This carries the electrics in the front of a field robot's body, and a 43 kg battery, 400 mm long, slides forward over it on two strips 126 mm either side of the middle. Measured forward from the body's middle and sideways with left plus, it rests on side rails 40 mm wide centred at ±327 and on crosspieces of the same width at 280 and 675, all level and slotted for M6; corner posts stand on cubes at the rails' ends, from 655 on, and leg carriers reach forward to 197. M4 screws hold the strips (at 330, 470, 640), the battery's guides (±165 at 320, 440, 560) and units of 4.5 kg in all: 96 x 160 at ±250/320, 110 x 134 at -238/480, 44 x 110 at 202/465, 64 x 130 at 270/475, 46 x 110 at 202/592 and 64 x 104 at 266/598, each screwed down 6 mm in from its edges, at all four corners if over 80 wide and otherwise at the front right and rear left ones; M6 thumb screws enter at ±126/246 and ±165/590, and ten are made a year.

The battery sets the thickness. Between the two crosspieces the free span is 355 mm. The pack's 422 N spread over it gives 422 x 0.355 / 8 = 18.7 N m. On a middle strip 380 wide and 5 thick that is 12 MPa, with under 1 mm of sag. Five millimetres also leaves enough metal for M4 threads, so the units need no nuts underneath.

I laser cut it from 5052 sheet, because one file holds the outline and the larger holes, then drill and tap the M4 ones. The plate is 690 mm wide and runs from 232 to 654 forward, clear of carriers and posts. Between the posts a tongue 380 wide goes on to 694. It rests on the front crosspiece, so the battery leaves over a supported edge.

Threads cut in the sheet would wear under the thumb screws' frequent use, so their four places get 8.7 mm holes for pressed-in M6 nuts. Six 6.6 mm holes take the screws into the frame.

The part in CadQuery (millimetres):

```python
"""Front shelf. x = y = 0 is the body's middle; forward is -y, left is +x, and the underside lies on z = 0."""

import cadquery as cq

BODY_W = 700
BODY_L = 1400
SKIN = 2  # panel thickness
PROFILE = 40
SEAL_GAP = 3
SIDE_GAP = 1
CLAD = SKIN + SEAL_GAP
RAIL_X, END_Y = (BODY_W - PROFILE) / 2 - SKIN - SIDE_GAP, (BODY_L - PROFILE) / 2 - CLAD  # centre lines of the frame
EAR_X = 126
EAR_HOLES = (-246, 212)
SHELF_T, SHELF_FROM, SHELF_TO, SHELF_SCREW_Y = 5, 232, 654, (260, 620)
TONGUE_W, TONGUE_TO, TONGUE_SCREW_X = 380, 694, 80  # the front shelf runs on over the front cross member
STRIP_SCREW_Y = (-640, -470, -330, -170, 0, 170)
GUIDE_SCREW_X, GUIDE_SCREW_Y, BATTERY_STOP_Y = 165, (-560, -440, -320), -590
UNIT_EAR = 12
UNITS = {  # width, length, height, rows of sockets with their kinds, places
    "Wheel driver": (96, 160, 60, [{"motor": "motor", "encoder": "encoder", "supply": "power", "CAN in": "bus", "CAN out": "bus"}], [(-250, -320), (250, -320), (-250, 500), (250, 500)]),
    "Computer": (110, 134, 60, [{"supply": "12 V", "stereo camera": "data", "gantry camera": "data", "logic": "data"}], [(-238, -480)]),
    "Radio receiver": (50, 80, 20, [{"stop": "safety", "logic": "data", "aerial": "aerial"}], [(268, 365)]),
    "Fuse holder": (44, 110, 40, [{"control": "feed plus", "out": "plus", "in": "plus"}], [(202, -465)]),
    "Contactor": (64, 130, 70, [{"in": "plus", "coils": "safety", "out": "plus"}], [(270, -475)]),
    "Safety relay": (46, 110, 90, [{"button": "safety", "radio": "safety", "logic": "switch"}, {"supply": "12 V", "contactors": "safety"}], [(202, -592)]),
    "Control converter": (64, 104, 32, [{"computer": "12 V", "relay": "12 V", "logic": "12 V"}, {"minus": "feed minus", "plus": "feed plus"}], [(266, -598)]),
    "Lift converter": (96, 200, 50, [{"in": "power", "out": "24 V"}], [(-148, 545)]),
    "Logic controller": (84, 200, 75, [{"arm": "data", "rear right lock": "switch", "front right lock": "switch", "computer": "data", "inertial": "data", "legs": "bus", "fan": "switch"},
                                       {"rear left lock": "switch", "front left lock": "switch", "supply": "12 V", "wheels": "bus", "radio": "data", "relay": "switch"}], [(70, 545)]),
    "Distribution block": (70, 200, 45, [{"lift": "power", "arm": "power", "front right": "power", "rear right": "power"},
                                         {"minus": "minus", "plus": "plus", "control": "feed minus", "front left": "power", "rear left": "power"}], [(158, 545)]),
    "Inertial unit": (44, 64, 22, [{"logic": "data"}], [(-262, 365)]),
    "Arm controller": (451, 168, 150, [{"arm power": "arm", "arm bus": "bus", "logic": "data", "supply": "power"}], [(0, 324)]),
}
CLEAR = {2.5: 2.9, 3: 3.4, 4: 4.5, 5: 5.5, 6: 6.6, 8: 9, 10: 11, 12: 13.5}
CLINCH_HOLE = 8.7  # self-clinching nut M6
BOTH = (-1, 1)


def corners(w, l):
    return [(i * w / 2, j * l / 2) for i in BOTH for j in BOTH]


STRIP_SCREWS = [(side * EAR_X, y) for side in BOTH for y in STRIP_SCREW_Y]
GUIDE_SCREWS = [(side * GUIDE_SCREW_X, y) for side in BOTH for y in GUIDE_SCREW_Y]
FRONT_EARS = [(side * EAR_X, EAR_HOLES[0]) for side in BOTH]
BATTERY_STOPS = [(side * GUIDE_SCREW_X, BATTERY_STOP_Y) for side in BOTH]
TONGUE_SCREWS = [(side * TONGUE_SCREW_X, -END_Y) for side in BOTH]


def unit_screws(name):
    width, length = UNITS[name][:2]
    spots = corners(width - UNIT_EAR, length - UNIT_EAR)
    return spots if width > 80 else [spots[0], spots[3]]


def shelf_threads(way):
    units = [(x + dx, y + dy) for name, unit in UNITS.items() for x, y in unit[4] for dx, dy in unit_screws(name)]
    return [(x, y) for x, y in units + STRIP_SCREWS + GUIDE_SCREWS if y * way > SHELF_FROM]


def shelf(way):
    return (
        cq.Workplane("XY")
        .moveTo(0, way * (SHELF_FROM + SHELF_TO) / 2)
        .rect(2 * RAIL_X + PROFILE - 4, SHELF_TO - SHELF_FROM)
        .extrude(SHELF_T)
        .edges("|Z")
        .fillet(6)
        .pushPoints([(side * RAIL_X, way * y) for side in BOTH for y in SHELF_SCREW_Y])
        .circle(CLEAR[6] / 2)
        .cutThruAll()
        .pushPoints(shelf_threads(way))
        .circle(2)
        .cutThruAll()
    )


tongue = (
    cq.Workplane("XY")
    .moveTo(0, -(SHELF_TO + TONGUE_TO) / 2)
    .rect(TONGUE_W, TONGUE_TO - SHELF_TO)
    .extrude(SHELF_T)
    .edges("|Z and <Y")
    .fillet(6)
)

plate = shelf(-1).union(tongue)
for spots, d in ((TONGUE_SCREWS, CLEAR[6]), (FRONT_EARS + BATTERY_STOPS, CLINCH_HOLE)):
    plate = plate.pushPoints(spots).circle(d / 2).cutThruAll()

result = plate
```
